- Front member of an open frame in which a fruit basket hangs by its rim.
- Two side rails, 20 mm square, end against its rear face. Their axes are 208.5 mm either side of the middle, and each has an M5 thread in its end, 18 mm deep.
- The basket's rim is 336 mm long and lies about 10 mm deep on this rail's top, level with the side rails' tops.
- Load: half of a full basket, 20 N, lifted in and out many times a day.
- People brush past the frame's front corners.
- Dry greenhouse; 20 needed a year.

The side rails are 20 mm square and the tops must be level, so a 20 mm slotted profile in 6063-T6 is the natural choice. It needs only sawing, two drilled holes and blunted ends.

It is 437 mm long, which brings its ends flush with the side rails' outer faces, so no end sticks out. But the saw cuts face outward just where people brush past, and left sharp, their edges can cut skin. So both ends have a 1 mm chamfer at the front, top and bottom, and the slots' edges there are deburred. The rear edges lie against the side rails and are only deburred, as a chamfer there would bare those rails' own sawn edges. The holes are 10 mm from each end, on the side rails' axes. An M5 x 30 screw passes the 20 mm section and leaves 10 mm in the end thread, two diameters. The slot is 6.2 mm wide, so the 5.5 mm drill only has to cut the profile's core, and the screw's head bears on the slot's lips.

Stiffness is ample: 20 N in the middle of 417 mm, with about 7,000 mm⁴, bends it by less than 0.1 mm.

CAD program (build123d, mm):

```python
"""Tray front rail. z runs along it from one end, x points back to the side rails, and y is up."""

import math
from build123d import *

CLEAR = {2.5: 2.9, 3: 3.4, 4: 4.5, 5: 5.5, 6: 6.6, 8: 9}  # ISO 273 medium
BOX_X = 220
BOX_T = 1.5
BOX_IN = BOX_X - BOX_T
TRAY_TOP = 254
TRAY_RAIL_X = BOX_IN - 10
END_CHAMFER = 1  # people brush past the sawn ends
SLOT = {20: (6.2, 1.6, 11, 6.1, 1.5, 4.2), 30: (8.2, 2.1, 16.6, 9, 2.1, 6.8)}  # opening, lip, width, depth, web, core: slot 6 and slot 8
CUT = Mode.SUBTRACT
X = Vector(1, 0, 0)
CENTRE = [(0, 0)]


def facing(way, points):
    """Places on a face, each with its z pointing out of it."""
    return [Plane(origin=p, z_dir=way).location for p in points]


def above(z, spots=CENTRE):
    return [Pos(x, y, z) for x, y in spots]


def drill(d, depth, places):
    with Locations(*places):
        Cylinder(d / 2, depth, align=(Align.CENTER, Align.CENTER, Align.MAX), mode=CUT)


def prism(sketch, z0, z1, plane=Plane.XY, mode=Mode.ADD):
    extrude(plane.offset(z0) * sketch, amount=z1 - z0, dir=plane.z_dir, mode=mode)


def outline(points, r=0):
    face = Face(Wire.make_polygon(points))
    return face.fillet_2d(r, face.vertices()) if r else face


TRAY_ENDS = [(s * TRAY_RAIL_X, TRAY_TOP - 10) for s in (-1, 1)]


def slot_outline(size):
    """The outline of a stock T-slot profile."""
    mouth, lip, wide, deep, web, _ = SLOT[size]
    h, flank = size / 2, size / 2 - web / math.sqrt(2)
    half = [(h - 1, 0), (mouth / 2, 0), (mouth / 2, lip), (wide / 2, lip), (wide / 2, flank - wide / 2), (flank - deep, deep)]
    side = [(-u, d - h) for u, d in half] + [(u, d - h) for u, d in half[::-1]]
    return [(x * c - y * s, x * s + y * c) for c, s in ((1, 0), (0, 1), (-1, 0), (0, -1)) for x, y in side]


def slot_profile(size, length):
    prism(outline(slot_outline(size)), 0, length)
    drill(SLOT[size][5], length, above(length))


with BuildPart() as p:
    slot_profile(20, 2 * BOX_IN)
    # The ends' outer edges, but for the rear ones, which lie against the side rails; these and the slots' edges are deburred
    ends = p.edges().group_by(Axis.Z)
    chamfer([e for e in [*ends[0], *ends[-1]] if max(-e.center().X, abs(e.center().Y)) > 9.4], END_CHAMFER)
    drill(CLEAR[5], 20, facing(X, [(10, 0, BOX_IN + x) for x, _ in TRAY_ENDS]))

result = p.part
```
